- Floor of a quadcopter's frame; 10 a year. Dry outdoor use.
- Datum: centre of its underside, y forward, mm.
- Four 26 wide arms lie on the diagonals, undersides at z 4. Each lifts 8.5 N at radius 225.
- Arms offer slots, 4.6 wide and 3.6 deep, at (±12.5, ±55) and (±25, ±5.5); at radius 116 an M3 thread in a conical seat, 7.4 narrowing to 5.2 in 1.8; another M3 at 108 along, 7.5 aside toward the x axis.
- Arm plugs, 11.5 wide, at radius 82: reached from below.
- M3 bolts pass at (±30, ±10), (±30, ±48), (±12.5, ±70).
- From below come 3.8 pegs at (30, 29), (-30, -29), (±13, -76), and 3 mm dowels at (±15, 62).
- Power board: M3 at (±15.5, ±36.5), underside z 8; leads pass down.
- Deck above, z 14: 4.4 pilot holes at (0, ±74).
- Safety switch, 6.4 diameter, faces rearward at y -77, z 9, in an 11 wide gap between arms.

The arms set the shape: a 4 mm cross whose fingers run to radius 126, under each arm and past its bolt. A cone 1.8 mm high sits in the arm's seat and centres it without play. The second screw, 8 mm further in, ties finger and arm into one beam.

A 40 x 14 mm window in each finger gives access to the plug. It leaves 6 mm on each side, the most stressed place at full thrust, so I print the piece solid.

PLA printed flat suits ten a year, and everything that stands up faces upward: 4 mm pegs, 8 mm bosses for the power board, and a 6 mm thick tab for the switch. The tab also carries the rear deck pilot; a 6 mm post carries the front one.

The two tray pegs are 83 mm apart. One gets a round hole and the other a slot aimed at it, which takes up the print's shrinkage. The twelve frame bolts get 3.6 mm holes with lead-ins, because they pass several printed layers.

CAD program (CadQuery, mm):

```python
"""Lower base."""

import math
import cadquery as cq

SIDES = (1, -1)
ROTORS = {1: (1, 1), 2: (-1, -1), 3: (-1, 1), 4: (1, -1)}  # number: its quadrant; 1 and 2 turn anticlockwise
LOWER_T = 4
ARM_T = 10
M3_CLEAR = 3.4
INSERT_D = 4
INSERT_HOLE_L = 5.6
FRAME_CLEAR = 3.6  # ISO 273 coarse, for the bolts that pass several printed layers
FIT, PILOT_FIT, LEAD_IN = 0.3, 0.2, 0.5  # play a side between printed pieces, and round a metal piece that one locates; chamfer
ARM_W = 26
FINGER_REACH, FINGER_BOLT_R = 126, 116
NOSE_W, NOSE_Y, NOSE_R, NECK_R, WAIST_R = 40, 80, 8, 12, 44
NOSE_GAP = 11  # cable way between the left and the right arm
ROOT_BOLTS, NOSE_BOLT = ((30, 10), (30, 48)), (12.5, 70)
PEG_D = 4
PEG_H = 3
PEGS = ((12.5, 55), (25, 5.5))
FINGER_SCREW = (108, -7.5)  # along and across the arm; with the bolt it makes finger and arm one beam
FINGER_CONE_D, FINGER_CONE_TIP_D, FINGER_CONE_H = 7.4, 5.2, 1.8  # round the finger bolt: centres the arm without play
PILOT_HOLE, PILOT_SLOT = 4.4, 1  # of two pilots far apart, the first stands in a slot that is so much longer toward the second
PILOT_D = PILOT_HOLE - 2 * FIT
DECK_PILOTS, DECK_POST_D = ((0, 74), (0, -74)), 6  # on the lower base, for the upper one
TRAY_PILOTS, HOLDER_PILOTS = ((30, 29), (-30, -29)), ((13, -76), (-13, -76))
DOWEL_D = 3
BRACKET_DOWELS = ((15, 62), (-15, 62))
MR30_R = 82
PLUG_WINDOW = (40, 14)
LOWER_WINDOWS = ((19, -52, -18), (22, -12, 30), (20, 38, 51), (NOSE_GAP, 44, 57))
POWER_BOSS_D, POWER_BOSS_H = 8, 4
SWITCH_Y = -77
SWITCH_TAB_T = 6
SWITCH_D = 6.4
POWER_HOLE = (15.5, 36.5)


def on_arm(along, across=0.0):
    """Plan position on the front right arm."""
    return (along - across) / math.sqrt(2), (along + across) / math.sqrt(2)


def fourfold(*points):
    """Plan positions of the front right quadrant, in all four."""
    return [(sx * x, sy * y) for x, y in points for sx, sy in ROTORS.values()]


def corners_at(plate, x, y):
    return plate.edges("|Z").filter(
        lambda e: math.hypot(abs(e.Center().x) - x, abs(e.Center().y) - y) < 0.01
    )


REAR_NOSE_BOLTS, MAST_BOLTS = ([(s * NOSE_BOLT[0], end * NOSE_BOLT[1]) for s in SIDES] for end in (-1, 1))
FRAME_BOLTS = [*fourfold(*ROOT_BOLTS), *REAR_NOSE_BOLTS]


def rounded_plate(width, length, radius):
    """Stands on z = 0, as thick as the lower base."""
    return (
        cq.Workplane("XY")
        .box(width, length, LOWER_T, centered=(True, True, False))
        .edges("|Z")
        .fillet(radius)
    )


def frame_plate(reach):
    """The cross with its waists and two noses, which arms and lower base share."""
    crotch = ARM_W / math.sqrt(2)
    plate = (
        cq.Workplane("XY")
        .slot2D(2 * reach, ARM_W, 45)
        .extrude(LOWER_T)
        .union(cq.Workplane("XY").slot2D(2 * reach, ARM_W, -45).extrude(LOWER_T))
    )
    plate = corners_at(plate, crotch, 0).fillet(WAIST_R)
    plate = plate.union(rounded_plate(NOSE_W, 2 * NOSE_Y, NOSE_R))
    return corners_at(plate, NOSE_W / 2, NOSE_W / 2 + crotch).fillet(NECK_R)


def peg(d):
    """Stands on z = 0, with a chamfered tip."""
    return cq.Workplane("XY").circle(d / 2).extrude(PEG_H).faces(">Z").edges().chamfer(LEAD_IN)


def entry(d, depth):
    """A hole that is entered from below, at z = 0, with its lead-in."""
    return (
        cq.Workplane("XY")
        .circle(d / 2)
        .extrude(depth)
        .union(cq.Workplane(obj=cq.Solid.makeCone(d / 2 + LEAD_IN, d / 2, LEAD_IN)))
    )


def placed(piece, points, z=0):
    """Copies of a piece at plan positions, at height z."""
    shape = piece.val()
    return (
        cq.Workplane("XY", origin=(0, 0, z))
        .pushPoints(points)
        .eachpoint(lambda loc: shape.moved(loc), True)
    )


def slot_and_hole(pilots, depth):
    """Entered from below: the hole places a piece, and the slot squares it and takes up the prints' shrinkage."""
    slotted, plain = pilots
    turn = math.degrees(math.atan2(plain[1] - slotted[1], plain[0] - slotted[0]))
    wide = PILOT_HOLE + 2 * LEAD_IN
    slot = cq.Workplane("XY").slot2D(PILOT_SLOT + PILOT_HOLE, PILOT_HOLE, turn).extrude(depth)
    lead_in = cq.Workplane("XY").slot2D(PILOT_SLOT + wide, wide, turn).extrude(LEAD_IN, taper=45)
    return (
        slot.union(lead_in)
        .translate((*slotted, 0))
        .union(placed(entry(PILOT_HOLE, depth), [plain]))
    )


base = frame_plate(FINGER_REACH)
for width, start, end in LOWER_WINDOWS:
    base = base.cut(rounded_plate(width, end - start, 3).translate((0, (start + end) / 2, 0)))

# each arm is plugged in and unplugged through these
plug_window = rounded_plate(*PLUG_WINDOW, 3).val()
base = base.cut(
    cq.Workplane("XY")
    .polarArray(MR30_R, 45, 360, 4)
    .eachpoint(lambda loc: plug_window.moved(loc), True)
)

base = base.union(placed(peg(PEG_D), fourfold(*PEGS), LOWER_T))
finger_cone = cq.Workplane(
    obj=cq.Solid.makeCone(FINGER_CONE_D / 2, FINGER_CONE_TIP_D / 2, FINGER_CONE_H)
)
base = base.union(placed(finger_cone, fourfold(on_arm(FINGER_BOLT_R)), LOWER_T))
base = base.cut(
    cq.Workplane("XY")
    .pushPoints(fourfold(on_arm(FINGER_BOLT_R), on_arm(*FINGER_SCREW)))
    .circle(M3_CLEAR / 2)
    .extrude(LOWER_T + FINGER_CONE_H)
)

base = (
    base.cut(placed(entry(FRAME_CLEAR, LOWER_T), [*FRAME_BOLTS, *MAST_BOLTS]))
    .cut(slot_and_hole(TRAY_PILOTS, LOWER_T))
    .cut(placed(entry(PILOT_HOLE, LOWER_T), HOLDER_PILOTS))
    .cut(placed(entry(DOWEL_D + 2 * PILOT_FIT, LOWER_T), BRACKET_DOWELS))
)

power_tops = cq.Workplane("XY", origin=(0, 0, LOWER_T + POWER_BOSS_H)).pushPoints(fourfold(POWER_HOLE))
base = base.union(power_tops.circle(POWER_BOSS_D / 2).extrude(-POWER_BOSS_H))
base = base.cut(power_tops.circle(INSERT_D / 2).extrude(-INSERT_HOLE_L))

# tab for the safety switch
base = base.union(
    cq.Workplane("XZ", origin=(0, SWITCH_Y, 0))
    .moveTo(0, LOWER_T)
    .rect(NOSE_GAP - 2 * FIT, ARM_T - FIT, centered=(True, False))
    .moveTo(0, LOWER_T + ARM_T / 2)
    .circle(SWITCH_D / 2 + FIT)
    .extrude(-SWITCH_TAB_T)
)

base = base.union(
    cq.Workplane("XY", origin=(*DECK_PILOTS[0], LOWER_T))
    .circle(DECK_POST_D / 2)
    .extrude(ARM_T - FIT)
)
base = base.union(placed(peg(PILOT_D), DECK_PILOTS, LOWER_T + ARM_T - FIT))

result = base
```
